Datum: centre of the tow bar; x along the conductor rail, y up.

- Job: fixes a sliding current collector to a crane's tow bar and carries two swivelling blocks, each with a contact arm.
- Bar: 12 mm square, on its corner, crosswise to x. The body bears on the upper two flats. A strap grips the lower two, its top face at y = −2.3.
- Blocks: 27.8 tall, undersides at y = 12.5, turning on upright axes at x = ±16. Each reaches 7.5 behind its axis. A rib at y = 31, 4.5 high and 30 wide, reaches 11 and needs a flat stop 12 behind the axis.
- Bolts on those axes: 8 mm shank, head underside at y = 47.5, 118° shoulder from y = 7.5 down to an M5 tail. Each pulls 2.5 kN.
- Loads: 14.6 N·m tipping each bolt; 16.2 N·m about the bar.
- Room: 36 along the bar; x within ±33 below the blocks, where the arms move.
- Indoors, some condensation. 10,000 a year.

Everything except the bolt holes runs straight along the bar, so one extruded section in 6061-T6, sawn to 32 mm, gives the whole shape. It has a base with the V, a 16 mm web and 6 mm top lugs. The 28.5 mm between base and lugs leaves 0.7 mm above the blocks.

The V's flanks run out to the underside and its root is relieved, so the bar seats on its flats and not on its corner. Grooves 5.5 mm high take the blocks' ribs and limit the blocks' upright play to 0.5 mm. Their floors, 4 mm from the middle, are the swing stops and leave 8 mm of web.

One drill passes through lug and base in line, and its 118° point leaves the seat for the bolt's shoulder. The cone bears between 8 and 5.5 mm diameter: 2,500 N / 26.5 mm² = 94 MPa. The bolt's pull stays in the base, so the lugs only hold the shanks upright. All corners of the section are rounded 0.5 mm.

CAD program (FreeCAD, mm):

```python
"""Clamp body."""

import math
import FreeCAD as App
import Part
from FreeCAD import Vector

SNUG = 0.1
BAR = 12  # bright square bar EN 10278, standing on its corner
CLAMP_W, CLAMP_D = 49, 32
SPLIT = -1.5
SEAT, LEDGE_W, LEDGE_T = 12.5, 62, 4
LUG_W, LUG_UNDER, LUG_TOP = 44, 41, 47
WEB_W, GROOVE_FLOOR = 16, 4
RELIEF_R = 0.7  # frees the bar's corner at the root of the V
KING_X = 16
KING_D, KING_PLAIN, SEAT_ANGLE, HEAD_GAP = 8, 40, 118, 0.5  # its shoulder seats in the base, so its head stays off the lug
KING_HOLE, THREAD_HOLE = KING_D + SNUG, 5.5
LIFT = Vector(35, 32.5, 0)
RIB_Y = -1.5
RIB_H = 4.5
KING_TOP, POINT = LUG_TOP + HEAD_GAP, 0.5 / math.tan(math.radians(SEAT_ANGLE / 2))  # a drill point's height for each mm across
KING_BORE = KING_PLAIN - SNUG * POINT


def drilled(d, depth):
    """A blind hole down from the origin, with the drill's point."""
    down = Vector(0, -1, 0)
    hole = Part.makeCylinder(d / 2, depth, Vector(0, 0, 0), down)
    return hole.fuse(Part.makeCone(d / 2, 0, d * POINT, Vector(0, -depth, 0), down))


groove, seat = LIFT.y + RIB_Y, drilled(KING_HOLE, KING_BORE)

# The V for the bar points up: its flanks run on to the split, and its root is relieved.
root = BAR / math.sqrt(2)
relief_x = RELIEF_R * (1 + math.sqrt(7)) / 4  # where the relief, centred RELIEF_R / 2 below the root, meets a flank

half = [
    (relief_x, root - relief_x),
    (root - SPLIT, SPLIT),
    (CLAMP_W / 2, SPLIT),
    (CLAMP_W / 2, SEAT - LEDGE_T),
    (LEDGE_W / 2, SEAT - LEDGE_T),
    (LEDGE_W / 2, SEAT),
    (WEB_W / 2, SEAT),
    (WEB_W / 2, groove - RIB_H / 2 - 0.5),
    (GROOVE_FLOOR, groove - RIB_H / 2 - 0.5),
    (GROOVE_FLOOR, groove + RIB_H / 2 + 0.5),
    (WEB_W / 2, groove + RIB_H / 2 + 0.5),
    (WEB_W / 2, LUG_UNDER),
    (LUG_W / 2, LUG_UNDER),
    (LUG_W / 2, LUG_TOP),
]
z = -CLAMP_D / 2
points = [Vector(x, y, z) for x, y in half] + [Vector(-x, y, z) for x, y in reversed(half)]
relief = Part.Arc(points[-1], Vector(0, root + RELIEF_R / 2, z), points[0]).toShape()
section = Part.Face(Part.Wire(Part.makePolygon(points).Edges + [relief]))

body = section.extrude(Vector(0, 0, CLAMP_D))
body = body.makeFillet(0.5, [e for e in body.Edges if e.BoundBox.ZLength > CLAMP_D / 2])

for x in (KING_X, -KING_X):
    top = Vector(x, KING_TOP, 0)
    body = body.cut(seat.translated(top))
    body = body.cut(Part.makeCylinder(THREAD_HOLE / 2, KING_TOP - SPLIT + 1, top, Vector(0, -1, 0)))

result = body
Part.show(result)
```
